A bare shaft, 8 mm thick, turns between two belt drives just above a table where people reach in. Two of these parts, one below and one above, close it in. One design should serve as both.

- Couplings of 20 mm diameter sit on the shaft near each end.
- The drives' housings are 952 mm apart.
- Supports carry the lower part by its edges. Their top faces lie 1 mm below the shaft's axis, with a gap of 30.6 mm between them. Their M3 threads lie 389 mm to either side of mid-length and 21.5 mm to either side of the axis.
- The couplings are tightened from above with the lower part already in place.
- A hand leaning on it with 50 N must not push it onto the shaft.
- Stay within 30 mm of the axis. 80 a year.

Splitting the duct at the shaft's axis lets one shape serve twice and leaves the couplings open from above until last. A hat section does this: a half-channel with a flange on each side, laser-cut from 1 mm 5052 and bent four times.

The channel is 26 mm wide and 13 mm deep inside, so a pair leaves 3 mm round the couplings. It is 28 mm wide outside and drops between the supports. The flanges reach 27 mm from the axis and take four 3.4 mm holes over the threads. At 951 mm long it leaves 0.5 mm at each end, too little for a finger.

The section's second moment is about 2,570 mm⁴. With 50 N in the middle of the 778 mm between screws, one half alone bends FL³/48EI = 2.8 mm, and the shaft is 9 mm away.

CAD program (FreeCAD, mm):

```python
"""Shaft guard. One half of the duct round the cross shaft and its couplings; the upper one goes on last."""

import FreeCAD as App
import Part
from FreeCAD import Vector

CLEAR = {2: 2.2, 2.5: 2.9, 3: 3.4, 4: 4.5, 5: 5.5, 6: 6.6}
HOUSING_W = 48
MODULE_X = 500
GUARD_ROOM = 26
GUARD_T = 1
GUARD_W = 54
GUARD_L = 2 * MODULE_X - HOUSING_W - 1
GUARD_HOLE_Y = 21.5
GUARD_FOOT_X = 400
GUARD_EAR_HOLE = 11
BOTH = (-1, 1)


def corners(w, h):
    return [(i * w / 2, j * h / 2) for i in BOTH for j in BOTH]


def mirrored(half):
    return half + [(-u, v) for u, v in reversed(half)]


def round_bends(shape, spots, radius):
    """Fillet the lengthwise edges that pass through the (y, z) spots of the section."""
    places = [Vector(0, y, z) for y, z in spots]
    edges = [e for e in shape.Edges if any(e.CenterOfMass.distanceToPoint(p) < 0.01 for p in places)]
    return shape.makeFillet(radius, edges)


GUARD_HOLES = corners(2 * (GUARD_FOOT_X - GUARD_EAR_HOLE), 2 * GUARD_HOLE_Y)

inside = GUARD_ROOM / 2
outside = inside + GUARD_T

# Section across the shaft, with sharp bends
section = mirrored([
    (inside, inside),
    (inside, 0),
    (GUARD_W / 2, 0),
    (GUARD_W / 2, GUARD_T),
    (outside, GUARD_T),
    (outside, outside),
])
points = [Vector(-GUARD_L / 2, y, z) for y, z in section]
profile = Part.Face(Part.makePolygon(points + points[:1]))
guard = profile.extrude(Vector(GUARD_L, 0, 0))

# Bent at an inner radius of GUARD_T
guard = round_bends(guard, mirrored([(inside, inside), (outside, GUARD_T)]), GUARD_T)
guard = round_bends(guard, mirrored([(outside, outside), (inside, 0)]), 2 * GUARD_T)

holes = [Part.makeCylinder(CLEAR[3] / 2, GUARD_T, Vector(x, y, 0)) for x, y in GUARD_HOLES]
guard = guard.cut(holes)

result = guard
Part.show(result)
```
